Design the housing at the end of a quadcopter's arm. It joins the tube to the motor below and shelters the speed controller. 600 a year, four per aircraft.

Datum: where the rotor's vertical axis crosses the tube's axis; x outboard, z up.

- Tube: 30 mm outside, ending at x = -37, with two 3.1 mm holes in its top at x = -65 and -50 that set the rotor upright.
- Motor: 38 mm flange against z = -10, 20 mm pilot, four M3 on a 32 mm circle. Its turning bell is 68 mm across, top at z = -11.
- Controller: 54 mm across, 12.4 mm high. The motor's screws clamp it, and it sheds heat downward.
- Phase leads go down at x = 24, through 6 × 14 mm.
- Cap: seats at z = 7, with four M2.5 screws on a 63.4 mm circle at 45°.
- Supply leads arrive from the tube through an 11.9 mm bush.

Thrust is 50 N upward and motor torque 2 N·m at peak. It flies in rain.

The motor pushes up against a floor, and the floor has to pass that load into a tube at its side. I make one milled piece of 7075-T6: a drum with a split socket, anodised, cut in three set-ups.

The drum is 70 mm outside and 57 mm inside, which leaves a gap round the controller. The 6.5 mm wall holds the cap's threads with about 2 mm of metal on each side. The floor is 2 mm thick, so heat crosses it easily. Its underside at z = -10 clears the turning bell by 1 mm.

The tube's socket hangs lower than the drum, to z = -16.5, so its full round stops at x = -35.5, just outside the bell's 34 mm radius. It grips 40 mm of tube. At its mouth the thrust gives only 50 × 77 = 3,850 N·mm. Four M3 screws close a 1.2 mm slit, 28 mm long, and the tube can still be replaced. Two rivets through the top fix its angle, so a loosened clamp can't let the rotor tilt. A 12 mm hole takes the bush for the supply leads.

The model, in FreeCAD:

```python
"""Motor mount."""

import math
import FreeCAD as App
import Part
from FreeCAD import Vector

PITCH = {2.5: 0.45, 3: 0.5, 4: 0.7}
CLEAR = {2.5: 2.9, 3: 3.4, 4: 4.5}
LEAD_IN = 0.4
ARM_L = 332  # joint face to rotor axis
SIDES = (1, -1)
TUBE_L = 290
TUBE_FROM = 5
TUBE_END = TUBE_FROM + TUBE_L - ARM_L
SOCKET_D, SOCKET_BORE = 33, 30.1
RIVET_X, RIVET_HOLE = (-65, -50), 3.1  # from the rotor axis
RIVET_SEAT, RIVET_SEAT_D = SOCKET_D / 2 - 0.6, 6.5
SLEEVE_FLAT = 17
BLEND = 4.2  # inside corners of the milled fittings
DRUM_D, DRUM_LOW, DRUM_TOP = 70, -10, 7
POD_ROOM_D, POD_FLOOR = 57, -8
SOCKET_X = (-77, -35.5)
POD_WAY_D, POD_WAY_Z = 12, -1
PINCH_SCREWS = [(x, y) for x in (-69, -61) for y in (-20, 20)]
PINCH_SEAT, PINCH_FLUTE, SLIT, SLIT_Z, SLIT_END = 4, 0.4, 1.2, -2, -49
CAP_SCREW_R = 31.7
CAP_THREAD = (6, 8)
PHASE_WAY, PHASE_WAY_SIZE = (24, 0), (6, 14)
MOTOR_PCD = 32
MOTOR_PILOT = 20
ALONG = Vector(1, 0, 0)


def ring(radius, count, start=45):
    return [(radius * math.cos(math.radians(start + k * 360 / count)), radius * math.sin(math.radians(start + k * 360 / count))) for k in range(count)]


def discs(centres, d, z):
    """Cylinders from z[0] to z[1]: bosses, or holes."""
    return [Part.makeCylinder(d / 2, z[1] - z[0], Vector(x, y, z[0])) for x, y in centres]


def disc(d, z):
    return discs([(0, 0)], d, z)


def block(x, y, z):
    return Part.makeBox(x[1] - x[0], y[1] - y[0], z[1] - z[0], Vector(x[0], y[0], z[0]))


def corners(shape, *places):
    """The shape's upright edges at these places in plan."""
    return [e for e in shape.Edges if e.BoundBox.ZLength > 1
            and any(math.hypot(e.CenterOfMass.x - x, e.CenterOfMass.y - y) < 1 for x, y in places)]


def end_view(d, y, z):
    """A round socket along its tube, blended into the bar that leaves it sideways."""
    view = Part.makeCylinder(d / 2, 160, Vector(-80, 0, 0), ALONG)
    view = view.fuse(block((-80, 80), y, z)).removeSplitter()
    inside = [e for e in view.Edges if e.BoundBox.XLength > 1
              and abs(math.hypot(e.CenterOfMass.y, e.CenterOfMass.z) - d / 2) < 0.01
              and abs(e.CenterOfMass.y) > 1]
    return view.makeFillet(BLEND, inside)


ear_x, ear_y = (PINCH_SCREWS[0][0] - 4, PINCH_SCREWS[-1][0] + 4), PINCH_SCREWS[-1][1] + 4.5

# plan
half = [(0, SLEEVE_FLAT), (ear_x[1], SLEEVE_FLAT), (ear_x[1], ear_y), (ear_x[0], ear_y), (SOCKET_X[0], SLEEVE_FLAT)]
points = [Vector(x, y, -SOCKET_D) for x, y in half + [(x, -y) for x, y in reversed(half)]]
sleeve = Part.Face(Part.makePolygon(points + points[:1])).extrude(Vector(0, 0, 2 * SOCKET_D))
mount = sleeve.fuse(disc(DRUM_D, (-SOCKET_D, SOCKET_D))).removeSplitter()
mount = mount.makeFillet(20, corners(mount, *((-30, s * SLEEVE_FLAT) for s in SIDES)))
mount = mount.makeFillet(BLEND, corners(mount, *((ear_x[1], s * SLEEVE_FLAT) for s in SIDES)))
mount = mount.makeFillet(3, corners(mount, *((x, s * ear_y) for x in ear_x for s in SIDES)))
flutes = [(sum(ear_x) / 2, s * (ear_y + BLEND - PINCH_FLUTE)) for s in SIDES]
mount = mount.cut(discs(flutes, 2 * BLEND, (-SOCKET_D, SOCKET_D)))  # parts the two screws' bosses

mount = mount.common(end_view(SOCKET_D, (-40, 40), (DRUM_LOW, DRUM_TOP)))
for z in ((DRUM_TOP, 20), (-20, DRUM_LOW)):
    mount = mount.cut(block((SOCKET_X[1], 40), (-40, 40), z))
mount = mount.cut(disc(POD_ROOM_D, (POD_FLOOR, DRUM_TOP)))
mount = mount.cut(disc(MOTOR_PILOT, (DRUM_LOW, POD_FLOOR)))
mount = mount.cut(discs(ring(MOTOR_PCD / 2, 4), CLEAR[3], (DRUM_LOW, POD_FLOOR)))

(way_x, way_y), (way_l, way_w) = PHASE_WAY, PHASE_WAY_SIZE
way = block((way_x - way_l / 2, way_x + way_l / 2), (way_y - way_w / 2, way_y + way_w / 2), (DRUM_LOW, POD_FLOOR))
way = way.makeFillet(2.5, [e for e in way.Edges if e.BoundBox.ZLength > 1])
mount = mount.cut(way)

cap_screws = ring(CAP_SCREW_R, 4)
mount = mount.cut(discs(cap_screws, 2.5, (DRUM_TOP - CAP_THREAD[0], DRUM_TOP + 0.1)))
mount = mount.cut(discs(cap_screws, 2.5 - PITCH[2.5], (DRUM_TOP - CAP_THREAD[1], DRUM_TOP)))

mouth = Vector(SOCKET_X[0], 0, 0)
mount = mount.cut(Part.makeCylinder(SOCKET_BORE / 2, TUBE_END - SOCKET_X[0], mouth, ALONG))
mount = mount.cut(Part.makeCone(SOCKET_BORE / 2 + LEAD_IN, SOCKET_BORE / 2 - LEAD_IN, 2 * LEAD_IN, mouth, ALONG))
mount = mount.cut(Part.makeCylinder(POD_WAY_D / 2, 20, Vector(-40, 0, POD_WAY_Z), ALONG))
mount = mount.cut(discs([(x, 0) for x in RIVET_X], RIVET_HOLE, (0, SOCKET_D)))
mount = mount.cut(discs([(x, 0) for x in RIVET_X], RIVET_SEAT_D, (RIVET_SEAT, SOCKET_D)))
mount = mount.cut(block((SOCKET_X[0], SLIT_END), (-30, 30), (SLIT_Z, SLIT_Z + SLIT)))
mount = mount.cut(discs(PINCH_SCREWS, 3, (-20, SLIT_Z)))
mount = mount.cut(discs(PINCH_SCREWS, CLEAR[3], (SLIT_Z, PINCH_SEAT)))
mount = mount.cut(discs(PINCH_SCREWS, 6, (PINCH_SEAT, 20)))

result = mount.removeSplitter()
Part.show(result)
```
